- Fairs the flooded tail of a 6,000 m survey vehicle; 12 a year. Distances run aft from the hull seam.
- At the seam it meets a 600 mm square hull with R150 corners.
- At 759 mm stands the face of a propeller guard 154 mm across, with a 141 mm spigot that reaches 18 mm forward from it.
- Four M5 countersunk screws hold it, on the diagonals at 28 mm.
- Four 28 mm fin shafts pass out on the diagonals at 325 mm.
- An oil filling point underneath, at 314.5 mm, needs hand-tool access.
- Inside it must clear foam 536 mm square (R156) to 161 mm, foam 486 mm square (R142) to 231 mm, a frame whose upright and level arms measure 470 mm from tip to tip to 274.5 mm, four fin drives that reach 236 mm from the axis on the diagonals to 347 mm, an oil compensator that reaches 195 mm below the axis to 394.5 mm, and a 206 mm motor to 587 mm with a 160 mm bell behind it to 683 mm.
- Plastics here may shorten 0.85% at depth and grow 0.4% in the sun.
- It carries only water flow.

The cone has to change from square to round, clear all that stands inside, and change length without pushing on the guard. I draw it from ABS sheet over a plug. Held at the rim, the sheet stretches from 0.34 to 1.16 m², 3.4 times, so a wall that averages 6 mm takes sheet about 20 mm thick. I blow the hot sheet up before the plug enters, so that it thins more evenly. The section only shrinks toward the tail, so it comes off the plug, and the double curve makes a 6 mm wall stiff.

The four screws at the rim fix it, and the small end slides. Over the 727 mm between them it shortens by 6.2 mm and grows by 2.9. I end it 4 mm short of the guard's face, so growth never closes the gap. When shrunk, it still covers about 8 mm of the spigot.

The fin shaft holes are 40 mm, which leaves 6 mm all round; the wall moves 2.5 mm there. A 50 mm hole underneath reaches the filling point. The rim leaves the seam at a slope of 0.08, so the flow meets no sharp corner.

The part in CadQuery (millimetres):

```python
"""Tail cone. X runs aft from the hull seam, Z up; TAIL_RIM, FIN_X and TAIL_RIB_X count forward from the vehicle's aft tip."""

import math
import cadquery as cq

HALF, CORNER = 300, 150                             # half the section, and its corner radius
CONE_WALL = 6
TAIL_RIM = 1095
RIM_SLOPE = 0.08                                    # the cone leaves the seam at this slope
RIM = [(x, HALF - RIM_SLOPE * x, CORNER) for x in (0, 25, 50)]
TAIL = RIM + [(115, 286, 150), (195, 271, 150), (285, 248, 149), (385, 217, 146), (485, 182, 138), (585, 144, 124), (675, 109, 104), (755, 78, 77)]
OIL_HATCH = 50
CONE_SCREW = 28
FILL_AT = 40                                        # the oil filling point, so far aft of TAIL_RIB_X
FIN_X = 770
FIN_ANGLES = (45, 135, 225, 315)
SERVO_FLAT = 50.5
STOCK_HOLE = 40
TAIL_RIB_X = FIN_X + SERVO_FLAT
CLEAR = {2.5: 2.9, 3: 3.4, 4: 4.5, 5: 5.5, 6: 6.6, 8: 9, 10: 11, 12: 13.5}
SUNK_HEAD = 1.12                                    # radius of an ISO 10642 head, in diameters of its screw


def drilled(d, depth, sunk=0, run_out=0):
    """A plain hole; sunk is the size of the ISO 10642 screw whose head lies in it, and the countersink goes on run_out above that head."""
    mouth = [(SUNK_HEAD * sunk + run_out, run_out), (d / 2, d / 2 - SUNK_HEAD * sunk)] if sunk else [(d / 2, 0)]
    outline = [(0, mouth[0][1]), *mouth, (d / 2, -depth), (0, -depth)]
    return cq.Workplane("XZ").polyline(outline).close().revolve(360, (0, 0), (0, 1))


def diagonal(half, corner):
    """How far a rounded square reaches along its diagonal."""
    return (half - corner) * math.sqrt(2) + corner


def hollow_rows(rows):
    """The rows of a cone's inside, one wall in from its outside."""
    def slope(k, reach):
        (x0, v0), (x1, v1), (x2, v2) = [(r[0], reach(*r[1:])) for r in (rows[max(k - 1, 0)], rows[k], rows[min(k + 1, len(rows) - 1)])]
        legs = [(math.atan2(a - b, v - u), 1 / math.hypot(a - b, v - u)) for u, a, v, b in ((x0, v0, x1, v1), (x1, v1, x2, v2)) if v > u]
        return sum(angle * weight for angle, weight in legs) / sum(weight for _, weight in legs)

    inner = []
    for k, (x, half, corner) in enumerate(rows):
        side, edge = slope(k, lambda h, c: h), slope(k, diagonal)
        back = CONE_WALL * math.sin(side) if 0 < k < len(rows) - 1 else 0
        width, reach = [v - (CONE_WALL - back * math.sin(a)) / math.cos(a) for v, a in ((half, side), (diagonal(half, corner), edge))]
        inner.append((x - back, width, min((width * math.sqrt(2) - reach) / (math.sqrt(2) - 1), width - 0.5)))
    return inner


def faired(rows):
    sections = []
    for x, half, corner in rows:
        square = cq.Workplane("YZ", origin=(x, 0, 0)).rect(2 * half, 2 * half).val()
        sections.append(square.fillet2D(corner, square.Vertices()))
    return cq.Workplane(obj=cq.Solid.makeLoft(sections))


def tail_reach(station):
    """The tail cone's radius under a fin."""
    line = [(TAIL_RIM - x, diagonal(half, corner)) for x, half, corner in TAIL]
    return next(b + (a - b) * (station - v) / (u - v) for (u, a), (v, b) in zip(line, line[1:]) if station >= v)


CORNER_TILT = math.degrees(math.atan(RIM_SLOPE * math.sqrt(2)))

screw_hole = (
    drilled(CLEAR[5], CONE_WALL + 1, sunk=5, run_out=1)
    .rotate((0, 0, 0), (0, 1, 0), CORNER_TILT)
    .translate((CONE_SCREW, 0, diagonal(HALF - RIM_SLOPE * CONE_SCREW, CORNER)))
)
stock_hole = drilled(STOCK_HOLE, 26).translate((TAIL_RIM - FIN_X, 0, tail_reach(FIN_X) + 10))
oil_hatch = (
    drilled(OIL_HATCH, 32)
    .rotate((0, 0, 0), (1, 0, 0), 180)
    .translate((TAIL_RIM - TAIL_RIB_X + FILL_AT, 0, -TAIL[5][1] - 4))
)

cone = faired(TAIL).cut(faired(hollow_rows(TAIL)))
for a in FIN_ANGLES:
    cone = cone.cut(screw_hole.rotate((0, 0, 0), (1, 0, 0), a))
    cone = cone.cut(stock_hole.rotate((0, 0, 0), (1, 0, 0), a))

result = cone.cut(oil_hatch)
```
